Design the white front half of an astronaut toy's head. Datum: the body's axis, z from the floor, front at -y.

- Rear half: meets it at y 7; 2.3 mm screws at x ±24, z 166.
- Dark visor: 60 mm wide, seated at y -17, screwed from behind at (±21, 126) and (±12, 168.5). Lamps behind it need a cable.
- Neck: two lugs with front faces at y -1.6 and 4.15 mm holes at (±11.5, 123); screws come from behind. The body's roof is at z 115.6; wires rise through 5.6 mm holes in it at x ±21.5, y 0.
- Control board: 46 × 32 mm, front face at y -9, screws at (±19.5, 146).
- Ears: 5 mm stems across y 7, z 144.5, each held by an 8 mm washer inside the wall. Each has a 2.8 mm key peg at y 11.3, z 156.2, in a slot of the rear half that you must close.

The toy's box leaves room up to z 260. The head gets knocked and dropped. 100,000 a year.

This is a show face that takes knocks, so it is moulded in white ABS with 1.6 mm walls, pulled straight to the front. If the three grooves in each side had front edges, even 0.18 mm deep, the mould would catch on them and scuff the face. Each groove's floor therefore starts 0.18 mm deep at its rear edge and runs forward, with 1° of draft, until it leaves the skin, with no front edge.

A recess takes the visor against a 1.6 mm bulkhead at y -17. The visor's screws pass through the bulkhead from inside, so none shows. A 30 × 10 mm opening lets the lamps' cable through.

Bosses behind the bulkhead carry the control board and take the neck screws. The neck bosses end in 4.0 mm spigots that sit in the lugs' holes and place the head before any screw is in.

The lugs alone would bend under a knock. Two ribs under the chin therefore stand 0.4 to 0.7 mm above the body's roof and come down on it first.

The ears' stems lie on the seam, so their holes are half round. Small tongues reach back and shut the key pegs in. A crest brings the top to z 184.4.

The part in build123d (millimetres):

```python
"""Head front."""

import math
from bisect import bisect
from functools import cache
from itertools import accumulate
from build123d import *

TOP, FRONT, SIDE = Plane.XY, Plane.XZ, Plane.YZ  # sketch planes: (u, v) is (x, y), (x, z), (y, z); w is z, -y, x
BOTH = (1, -1)
WALL = 1.6
DRAFT = 1.0
RIB_DRAFT = 0.6
PIN_DRAFT = 0.55
PILOT = 1.9
CLEAR = 2.5
BOSS = 4.8
NECK_SCREWS = [(-11.5, 123), (11.5, 123)]
WIRE_X = 21.5
HEAD_ROWS = [(0, 115.9, 180, 50, 33, 4.2, 2.9), (15, 116.1, 179.4, 49, 32, 4.2, 2.9), (25, 117, 177.4, 46.5, 30, 4, 2.9), (31, 119.5, 174, 43, 27.5, 3.5, 2.8),
             (35.5, 123, 168, 33, 23.5, 2.7, 2.4), (38.6, 127.5, 161.5, 17, 17, 2, 2)]
HEAD_SEAM, HEAD_SIDE, FACE_Z = 7, 38.2, 140
VISOR_BACK, VISOR = -17, [(-30, 114, 14), (30, 114, 14), (30, 195), (-30, 195)]
CREST, CREST_FRONT, CREST_BACK = [(-15.5, 170), (15.5, 170), (12.3, 184.4, 3), (-12.3, 184.4, 3)], -12, 24
CREST_PANEL = [(-10.4, 179.6), (10.4, 179.6), (9.8, 182.4, 1.4), (-9.8, 182.4, 1.4)]
VENTS_A, VENTS_R = (129, 138, 147), (20, 27)
TEMPLE_X, TEMPLE_Z = 33.6, 166.6  # the lower inner corner of the notch at each temple
HEAD_SCREWS, FOOT_X, FOOT_Z = [(-24, 166), (24, 166)], 14.5, 115.95
VISOR_SCREWS = [(-21, 126), (21, 126), (-12, 168.5), (12, 168.5)]
MAIN_BOARD_Y = -9
MAIN_SCREWS = [(-19.5, 146), (19.5, 146)]
EAR_Z = 144.5
EAR_STEM = 5
EAR_KEY_R = 12.5
FIN_A = 20
WASHER_D = 8


def tan(degrees):
    return math.tan(math.radians(degrees))


def polar(r, degrees, about=(0, 0)):
    return about[0] + r * math.cos(math.radians(degrees)), about[1] + r * math.sin(math.radians(degrees))


def rect(u0, u1, v0, v1, r=0):
    return [(u0, v0, r), (u1, v0, r), (u1, v1, r), (u0, v1, r)]


def centred(at, width, height, r=0):
    return rect(at[0] - width / 2, at[0] + width / 2, at[1] - height / 2, at[1] + height / 2, r)


def turned(points, degrees, to=(0, 0)):
    """An outline turned about the origin, then moved."""
    return [(*polar(math.hypot(*p[:2]), math.degrees(math.atan2(p[1], p[0])) + degrees, to), *p[2:]) for p in points]


def outline(points, inset=0.0):
    """The closed wire through points (u, v) or (u, v, corner radius), set in by inset."""
    spots = [Vector(p[0], p[1]) for p in points]
    hand = math.copysign(1, sum(a.cross(b).Z for a, b in zip(spots, spots[1:] + spots[:1])))
    corners = []
    for k, p in enumerate(spots):
        a, b = (p - spots[k - 1]).normalized(), (spots[(k + 1) % len(spots)] - p).normalized()
        p = p + Vector(-a.Y - b.Y, a.X + b.X) * (hand * inset / (1 + a.dot(b)))
        if len(points[k]) > 2 and points[k][2]:
            r = max(points[k][2] - inset * math.copysign(1, hand * a.cross(b).Z), 0.2)
            half = math.acos(a.dot(b)) / 2
            corners.append((p - a * r * math.tan(half), p + (b - a).normalized() * r * (1 / math.cos(half) - 1), p + b * r * math.tan(half)))
        else:
            corners.append((p,))
    edges = []
    for corner, following in zip(corners, corners[1:] + corners[:1]):
        if len(corner) == 3:
            edges.append(Edge.make_three_point_arc(*corner))
        edges.append(Edge.make_line(corner[-1], following[0]))
    return Wire(edges)


def prism(points, w0, w1, on=TOP, draft=DRAFT, inset=0.0):
    """An outline, true to size at w0, drawn to w1 and narrowing by draft (widening if negative)."""
    start = on.offset(w0).location * outline(points, inset)
    if not draft:
        return Solid.extrude(Face(start), on.z_dir * (w1 - w0))
    return Solid.make_loft([start, on.offset(w1).location * outline(points, inset + abs(w1 - w0) * tan(draft))], ruled=True)


def cone(d, w0, w1, at=(0, 0), on=TOP, draft=DRAFT):
    """A round feature, d across at w0, drawn to w1 and narrowing by draft (widening if negative)."""
    plane, h = Plane(on.from_local_coords((*at, w0)), on.x_dir, on.z_dir * math.copysign(1, w1 - w0)), abs(w1 - w0)
    return Solid.make_cone(d / 2, d / 2 - h * tan(draft), h, plane) if draft else Solid.make_cylinder(d / 2, h, plane)


def pad(points, w0, w1, **how):
    add(prism(points, w0, w1, **how))


def pocket(points, w0, w1, **how):
    add(prism(points, w0, w1, **how), mode=Mode.SUBTRACT)


def post(d, w0, w1, places=((0, 0),), **how):
    add([cone(d, w0, w1, at, **how) for at in places])


def bore(d, w0, w1, places=((0, 0),), draft=0, **how):
    add([cone(d, w0, w1, at, draft=draft, **how) for at in places], mode=Mode.SUBTRACT)


def pilot(w0, w1, places=((0, 0),), **how):
    """The hole for a thread-forming screw, with its mouth at w0."""
    bore(PILOT, w0, w1, places, draft=PIN_DRAFT, **how)


def beyond(w, way, on=TOP):
    """All that lies past w."""
    return prism(centred((0, 0), 600, 600), w, w + way * 300, on=on, draft=0)


def arch(low, peak, high, depth, fullness, place):
    """A section open to the seam: from low over (peak, depth) to high, leaning in by the draft. place(across, out) puts it in space."""
    fine = []
    for k in range(401):
        t = k * math.pi / 400
        reach, n = (low - peak, fullness[0]) if k < 200 else (high - peak, fullness[1])
        rise = math.sin(t) ** (2 / n) if 0 < k < 400 else 0
        fine.append(Vector(place(peak + (reach - math.copysign(tan(1.5) * depth * rise, reach)) * abs(math.cos(t)) ** (2 / n), depth * rise)))
    run = [0, *accumulate((b - a).length for a, b in zip(fine, fine[1:]))]
    spots = [(bisect(run, s := run[-1] * k / 14) - 1, s) for k in range(1, 14)]
    points = [fine[0], *(fine[i] + (fine[i + 1] - fine[i]) * ((s - run[i]) / (run[i + 1] - run[i])) for i, s in spots), fine[-1]]
    ways = [(Vector(place(tan(1.5), way)) - Vector(place(0, 0))).normalized() * (run[-1] / 14) for way in BOTH]
    return Wire([Edge.make_spline(points, ways, parameters=list(range(15)), scale=False), Edge.make_line(fine[-1], fine[0])])


def even(rows, sizes, count):
    """Rows at even steps, on curves that pass through the given ones and never overshoot them."""
    steps = [math.hypot(b[0] - a[0], max(abs(v - u) for u, v in zip(a[1:sizes], b[1:sizes]))) for a, b in zip(rows, rows[1:])]
    rates = [[(v - u) / h for u, v in zip(a, b)] for a, b, h in zip(rows, rows[1:], steps)]
    slopes = [rates[0], *([2 * p * q / (p + q) if p * q > 0 else 0 for p, q in zip(a, b)] for a, b in zip(rates, rates[1:])), rates[-1]]
    out = []
    for i in range(count):
        s, k = i * sum(steps) / (count - 1), 0
        while k < len(steps) - 1 and s > steps[k]:
            s, k = s - steps[k], k + 1
        t, h = s / steps[k], steps[k]
        out.append([(1 + 2 * t) * (1 - t) ** 2 * a + t * (1 - t) ** 2 * h * p + t * t * (3 - 2 * t) * b + t * t * (t - 1) * h * q for a, b, p, q in zip(rows[k], rows[k + 1], slopes[k], slopes[k + 1])])
    return out


@cache
def head_skin(side, inset=0.0):
    """The front (side -1) or rear half of the head, set in by inset; it runs a little past the seam."""
    past, narrow = 0.5 + inset / 4, 1 - inset / HEAD_SIDE
    rows = [(-r[0], *r[1:]) for r in HEAD_ROWS[:0:-1]] + HEAD_ROWS
    sections = [arch(low + inset, FACE_Z if side < 0 else EAR_Z, high - inset, (front if side < 0 else back) + past - inset, (chin, brow) if side < 0 else (min(chin, 2.7), min(brow, 2.7)),
                     lambda across, out: (x * narrow, HEAD_SEAM + side * (out - past), across)) for x, low, high, front, back, chin, brow in even(rows, 5, 21)]
    flats = [(s * (HEAD_SIDE - inset - (reach * tan(RIB_DRAFT))), HEAD_SEAM + side * reach) for s, reach in ((1, -5), (1, 60), (-1, 60), (-1, -5))]
    return Solid.make_loft(sections) & prism(flats, 100, 200, draft=0)


EAR_AT = (HEAD_SEAM, EAR_Z)
EAR_KEY = polar(EAR_KEY_R, 90 - FIN_A, EAR_AT)
EAR_KEY_TONGUE = [(HEAD_SEAM - 0.5, EAR_KEY[1] - 1.7), (EAR_KEY[0] - 1.55, EAR_KEY[1] - 1.5), (EAR_KEY[0] - 1.55, EAR_KEY[1] + 1.5), (HEAD_SEAM - 0.5, EAR_KEY[1] + 1.7)]
NECK_SLOT = [(-WIRE_X - 2.6, -3.2, 1.5), (WIRE_X + 2.6, -3.2, 1.5), (WIRE_X + 3.2, HEAD_SEAM + 1), (-WIRE_X - 3.2, HEAD_SEAM + 1)]


def crest(side, inset=0.0):
    if side < 0:
        return prism(CREST, -HEAD_SEAM - 1, -CREST_FRONT - inset, on=FRONT, draft=2, inset=inset)
    return prism(CREST, 1 - HEAD_SEAM, inset - CREST_BACK, on=FRONT, draft=2, inset=inset)


def temples(side, inset=0.0):
    """The two notches that run out of the helmet's sides toward the front or the back."""
    return [prism(rect(s * TEMPLE_X, s * 45, TEMPLE_Z, 180, 1), side - HEAD_SEAM, -side * 30 - HEAD_SEAM, on=FRONT, draft=-DRAFT, inset=-inset) for s in BOTH]


def neck_feet(end):
    """Two ribs under the head, which come down on the torso before a knock overbends the neck lugs."""
    for s in BOTH:
        pad(rect(s * (FOOT_X - 1.5), s * (FOOT_X + 1.5), FOOT_Z, FOOT_Z + 2.6), -HEAD_SEAM if end > 0 else 3, -end, on=FRONT, draft=RIB_DRAFT)


def head_seam(side):
    add(beyond(-HEAD_SEAM, side, FRONT), mode=Mode.SUBTRACT)
    bore(EAR_STEM + 0.2, -45, 45, [EAR_AT], on=SIDE)
    for s in BOTH:  # lead-in for the ear's washer
        x = s * (HEAD_SIDE - WALL)
        pocket([(x + s * 0.6, HEAD_SEAM), (x - s * 0.3, HEAD_SEAM + side * 1.5), (x - s * 0.3, HEAD_SEAM)], EAR_Z - WASHER_D / 2 - 0.5, EAR_Z + WASHER_D / 2 + 0.5, draft=0)


@cache
def make_head_front():
    floor = -VISOR_BACK - WALL
    with BuildPart() as shell:
        add([head_skin(-1), crest(-1)])
        add(temples(-1), mode=Mode.SUBTRACT)
        neck_feet(VISOR_BACK)
        pocket(CREST_PANEL, -CREST_FRONT, -CREST_FRONT - 0.5, on=FRONT, draft=15)
        for s in BOTH:
            for a in VENTS_A:
                slot = prism(turned(rect(*VENTS_R, -0.55, 0.55, 0.4), a, EAR_AT), s * 30, s * 40, on=SIDE, draft=0)
                walls = (slot - (Pos(-s * 0.18, 0, 0) * head_skin(-1))).faces().filter_by(GeomType.PLANE)
                rear = walls.sort_by(Axis((0, 0, 0), (0, *polar(1, a - 90))))[-1]
                add(Solid.extrude(rear, (-s * 4 * tan(DRAFT), -4, 0)), mode=Mode.SUBTRACT)  # drawn forward until its floor leaves the skin, so that the mould can't catch
        with BuildPart(mode=Mode.PRIVATE) as room:
            add([head_skin(-1, WALL), crest(-1, WALL)])
            add(temples(-1, WALL), mode=Mode.SUBTRACT)
            pocket(rect(-VISOR[1][0] - WALL, VISOR[1][0] + WALL, 100, 200), floor, 60, on=FRONT, draft=-DRAFT)  # bulkhead behind the visor
            bore(BOSS + 0.2, -HEAD_SEAM, 20, HEAD_SCREWS, on=FRONT, draft=-RIB_DRAFT)
            bore(BOSS + 0.2, WALL, 20, NECK_SCREWS, on=FRONT, draft=-RIB_DRAFT)
            bore(BOSS, -MAIN_BOARD_Y, 20, MAIN_SCREWS, on=FRONT, draft=-DRAFT)
        add(room.part, mode=Mode.SUBTRACT)
        pocket(VISOR, -VISOR_BACK, 50, on=FRONT, draft=-PIN_DRAFT)
        head_seam(-1)
        for s in BOTH:  # tongues that shut the ears' key pegs in
            pad(EAR_KEY_TONGUE, s * (HEAD_SIDE - WALL + 0.05), s * (HEAD_SIDE - 0.1), on=SIDE, draft=0)
        pocket(NECK_SLOT, 110, 119.9, draft=0)
        pocket(centred((0, 140), 30, 10, 2), floor - 1, 20, on=FRONT, draft=0)  # way for the eye cable
        post(BOSS - 0.8, -HEAD_SEAM, -HEAD_SEAM - 1, HEAD_SCREWS, on=FRONT, draft=5)
        pilot(-HEAD_SEAM - 1, 1, HEAD_SCREWS, on=FRONT)
        bore(2.2, 1, 18, HEAD_SCREWS, on=FRONT, draft=-RIB_DRAFT)
        post(BOSS - 0.8, WALL, 0.1, NECK_SCREWS, on=FRONT, draft=5)
        pilot(0.1, 18, NECK_SCREWS, on=FRONT)
        pilot(WALL, 18, MAIN_SCREWS, on=FRONT)
        bore(CLEAR, floor - 1, 18, VISOR_SCREWS, on=FRONT)
    return shell.part


result = make_head_front()
```
